A welding torch with a 34 mm round shank lies in a robot's torch mount, and this piece clamps it from below. Datum: the torch axis. The mount's half of the clamp is 56 mm wide and 42 mm long, ends 0.5 mm above the axis, and has four M5 threads at ±13 mm along and ±22.5 mm across. In a hard stop the torch may press on the piece with 180 N. It comes off whenever a torch is changed, and the torch must not turn in it. 200 a year, in spatter.

To hold the shank from turning, the cap must press on it and not on the mount. So its faces end 0.5 mm below the axis, which leaves a 1 mm gap to the mount for the screws to draw on.

I mill it from 6061-T6. The 34 mm bore is cut first as a full circle, then the outline is milled and the ends faced. That way the bore is true, and its centre lies in the gap.

The cap is 56 mm wide and 42 mm long like the mount, and reaches 23 mm below the axis, so 6 mm remain under the shank. Even taken as a flat strip on a 45 mm span, that carries 180 N at 180 × 45 / 4 / (42 × 6² / 6) = 8 MPa. The screws bend it far more. At 1 N m each pulls 1 / (0.2 × 0.005) = 1,000 N, and the four bend the strip at 4,000 × 45 / 4 / (42 × 6² / 6) = 179 MPa. With the hard stop that makes 187 MPa, under the alloy's yield point of 240 MPa. Cap and mount then hold the shank with 2 × 0.15 × 4,000 × 0.017 = 20 N m, so 180 N would have to act 113 mm from the axis to turn it. The screws are therefore tightened to 1 N m and no more. Four 5.5 mm holes pass the screws from below, with 2.75 mm of wall to the bore and to the outside. Their heads are 8.5 mm wide and reach 26.75 mm from the axis. Corners of 3 mm would leave the underside flat only to 25 mm, so the two lower ones are cut to a 1 mm radius, which keeps it flat to 27 mm. It is tumbled for the hands that change torches.

CAD program (CadQuery, mm):

```python
"""Torch cap."""

import cadquery as cq

CLEAR = {3: 3.4, 4: 4.5, 5: 5.5, 6: 6.6, 8: 9, 10: 11, 12: 13.5, 16: 18}

CLAMP_START, CLAMP_END, CLAMP_WIDTH, CLAMP_BORE, CLAMP_GAP, CAP_DEPTH = 78, 120, 56, 34, 1, 23  # the first two are places along x, the torch axis, from the face of the robot's tool flange
CLAMP_MIDDLE = (CLAMP_START + CLAMP_END) / 2
CLAMP_SCREWS = (26, 45)

bore = (
    cq.Workplane("YZ", origin=(CLAMP_START, 0, 0))
    .circle(CLAMP_BORE / 2)
    .extrude(CLAMP_END - CLAMP_START)
)

cap = (
    cq.Workplane("YZ", origin=(CLAMP_START, 0, -(CAP_DEPTH + CLAMP_GAP / 2) / 2))
    .rect(CLAMP_WIDTH, CAP_DEPTH - CLAMP_GAP / 2)
    .extrude(CLAMP_END - CLAMP_START)
    .edges("|X")
    .fillet(1)  # the lower corners are small, so that the screws' heads seat fully
    .cut(bore)
    # clamp screws
    .faces("<Z")
    .workplane(origin=(CLAMP_MIDDLE, 0, -CAP_DEPTH))
    .rarray(*CLAMP_SCREWS, 2, 2)
    .hole(CLEAR[5])
)

result = cap
```
